- A hollow brass globe turns on this part, which stands still.
- Datum: the globe's centre. The globe's pole faces are 74.8 mm from its middle plane, each with a 6.2 mm hole.
- A nylon washer, 0.5 mm thick with a 6.4 mm bore, lies under the lower pole.
- At each end comes a brass spacer, tapped M4 right through and 12.85 mm long. A screw from outside takes up its outer 5.9 mm.
- The spacers must stay a fixed distance apart however hard those screws are turned. The globe should keep 0.3 to 0.9 mm of play along the axis.
- It goes in through both pole holes after the globe is closed.
- Loads: 25 N sideways at each pole; up to 100 N of compression.
- Indoors, out of sight; 2,000 a year.

The play is decided here, by two shoulders 150.7 mm apart: less 149.6 mm of globe and 0.5 mm of washer, 0.6 mm remains. The spacers screw hard against these shoulders, so the outer screws can't pinch the globe.

A stock 6 mm bright bar runs in the 6.2 mm holes without further turning. As a strut it would buckle only near 5.8 kN, so 100 N is nothing.

Each end is 6 mm long. The first 1.5 mm is a 3 mm relief, which lets the spacer seat on the shoulder, and the rest is M4 with a 0.5 mm chamfer. Inside the spacer this leaves about 1 mm to the outer screw. The thin end also finds its way through the far pole hole.

Free-cutting steel 11SMnPb30 suits two turned and threaded ends. Zinc plating is enough for a hidden part.

The part in CadQuery (millimetres):

```python
"""Axle. The sphere turns on it; its shoulders keep the collars apart, so that the cap screws can't pinch the sphere."""

import cadquery as cq

globe_r = 75
pole_flat = 0.2
pole_z = globe_r - pole_flat
pivot_d = 4
pivot_chamfer = 0.5
axle_d = 6
stub_l = 6
relief_d, relief_l = 3, 1.5  # lets each spacer seat on the axle's shoulder
washer_t = 0.5
end_play = 0.6  # between turned faces
collar_z = pole_z + (washer_t + end_play) / 2

result = (
    cq.Workplane("XY")
    .circle(axle_d / 2)
    .extrude(collar_z)
    .faces(">Z")
    .workplane()
    .circle(relief_d / 2)
    .extrude(relief_l)
    .faces(">Z")
    .workplane()
    .circle(pivot_d / 2)
    .extrude(stub_l - relief_l)
    .faces(">Z")
    .edges()
    .chamfer(pivot_chamfer)
    .mirror("XY", union=True)
)
```
